A small non-locking knife for the back of a pocket tool, 200,000 a year. Datum: midway between the tool's two pivots, x toward the tail; the knife is shut.

It swings 175° on a 2.9 mm post at (0, 5), in a layer 1.5 mm thick. A bar spring below the post presses up with about 42 N. It should rest 2.8 mm from the post's centre, shut and open. Open, the spring's end, 2 mm past the post and 1.3 mm deep, stops the knife against 12 N at mid-blade, which is about 100 N there.

Shut, the knife lands on a 1.8 mm peg at (8, 4.5), which reaches 0.45 mm into the layer. The spring's edge rises to y = 4.4 near x = 28, and its tail blocks the layer beyond x = 46.4. A cover plate hides all below y = 6.6 from x = 8, and below 9.2 from x = 41. The handle ends 4.2 mm from the post; the open blade must reach 35 mm past that. A fingernail opens it. Expect food and sweat.

I use the high-carbon grade of 420 stainless, blanked at 1.5 mm, hardened to 55 HRC and ground afterwards, so that the edge isn't distorted or softened.

The tang has two flats 2.8 mm from the post with a rounded end between them. A shoulder reaching 4.4 mm meets the spring's end when open. The point lies near x = 45, inside the spring's tail, and reaches about 40 mm past the handle.

The edge runs at y = 5.4, 1 mm clear of the spring and under the cover. It starts only at x = 10.5; the plain stretch before it lands on the peg, so the sharp part never touches steel.

The cheeks are ground at 8° a side to 0.24 mm at the edge, then sharpened at 18° a side. The spine stands above y = 10 for most of its length, and a ground groove near it gives the fingernail its hold.

The model, in CadQuery:

```python
"""Knife."""

import math
import cadquery as cq

PLAY = 0.1
TOOL_T = 1.5  # knife and its spring
PIVOT_Y = 5.0
SHORT_PIVOT = (0, PIVOT_Y)
PIVOT_D = 3.0
TOOL_SWING = 175
FLAT, SHUT_FALL, OPEN_FALL = 2.8, 0.5, 0.2  # from a pivot to its tang's flats, which fall away so that the spring bears on their corners
TANG_END, TOOL_TANG_END, TANG_R, SHOULDER = 2.9, 3.3, 1.1, 4.4
TIP_X = -2.0


def turned(corners, angle, about):
    """Corners (x, y, radius) that are given about a pivot, turned by an angle."""
    c, s = math.cos(math.radians(angle)), math.sin(math.radians(angle))
    return [(about[0] + x * c - y * s, about[1] + x * s + y * c, r) for x, y, r in corners]


def tang(swing, pivot, end):
    """A tang whose spring lies below it: stop shoulder, the flat that holds it open, and the flat that holds it shut."""
    held_open = [(TIP_X - PLAY / 2, -SHOULDER, 0.3), (TIP_X - PLAY / 2, OPEN_FALL - FLAT, 0.4), (end, -FLAT, TANG_R)]
    held_shut = [(-TANG_END, -FLAT, TANG_R), (TANG_END, SHUT_FALL - FLAT, 3)]
    return turned(held_open, -swing, pivot) + turned(held_shut, 0, pivot)


WHEEL_OVER = 1.0  # the wheel's face runs on past the edge, so that a bevel at a plate's face sinks a groove
TOOL_TANG = tang(TOOL_SWING, SHORT_PIVOT, TOOL_TANG_END)
EDGE_Y, EDGE_LAND = 5.4, 0.12  # the cheeks leave this much a side, which the cutting bevels take
KNIFE_EDGE = [(10.5, EDGE_Y, 0), (38, EDGE_Y, 16), (47, 8.8, 0)]
KNIFE_SPINE = [(45, 8.05, 0.1), (41, 10.3, 12), (33, 11.2, 30), (22, 10.4, 40), (3.5, 10.9, 3)]
KNIFE = [*TOOL_TANG, (5, EDGE_Y, 1), KNIFE_EDGE[1], *KNIFE_SPINE]
KNIFE_NAIL = ([(36, 9.2, 0), (27, 9.0, 0)], 0, -25)
KNIFE_BEVELS = [*[(KNIFE_EDGE, TOOL_T / 2 + side * land, side * angle) for land, angle in ((EDGE_LAND, 8), (0, 18)) for side in (1, -1)], KNIFE_NAIL]


def roundings(corners):
    """Start, middle and end of the arcs that round all corners but the first and the last."""
    arcs = []
    for before, (x, y, r), after in zip(corners, corners[1:], corners[2:]):
        corner = cq.Vector(x, y, 0)
        back = (cq.Vector(before[0], before[1], 0) - corner).normalized()
        on = (cq.Vector(after[0], after[1], 0) - corner).normalized()
        half = back.getAngle(on) / 2
        reach = r / math.tan(half)
        middle = corner + (back + on).normalized() * (r / math.sin(half) - r)
        arcs.append((corner + back * reach, middle, corner + on * reach))
    return arcs


def profile(corners):
    """A closed outline with rounded corners."""
    arcs = roundings([corners[-1], *corners, corners[0]])
    first = arcs[-1][2]
    outline = cq.Workplane("XY").moveTo(first.x, first.y)
    for start, middle, end in arcs:
        outline = outline.lineTo(start.x, start.y).threePointArc(middle, end)
    return outline.close()


def edge_path(edge):
    path = cq.Workplane("XY").moveTo(*edge[0][:2])
    for start, middle, end in roundings(edge):
        path = path.lineTo(start.x, start.y).threePointArc(middle, end)
    return path.lineTo(*edge[-1][:2]).wire()


def bevel(edge, z, angle, thickness):
    """What a wheel takes from a plate on the left of an edge: from the top, or at a negative angle from below."""
    face = thickness + 0.1 if angle > 0 else -0.1
    slope = math.tan(math.radians(angle))
    (x, y, _), (next_x, next_y, _) = edge[:2]
    dx, dy = next_x - x, next_y - y
    return (
        cq.Workplane(cq.Plane(origin=(x, y, 0), xDir=(-dy, dx, 0), normal=(dx, dy, 0)))
        .polyline([(-WHEEL_OVER, z - WHEEL_OVER * slope), ((face - z) / slope, face), (-WHEEL_OVER, face)])
        .close()
        .sweep(edge_path(edge))
    )


piece = profile(KNIFE).pushPoints([SHORT_PIVOT]).circle(PIVOT_D / 2).extrude(TOOL_T)
for ground in KNIFE_BEVELS:
    piece = piece.cut(bevel(*ground, TOOL_T))

result = piece
```
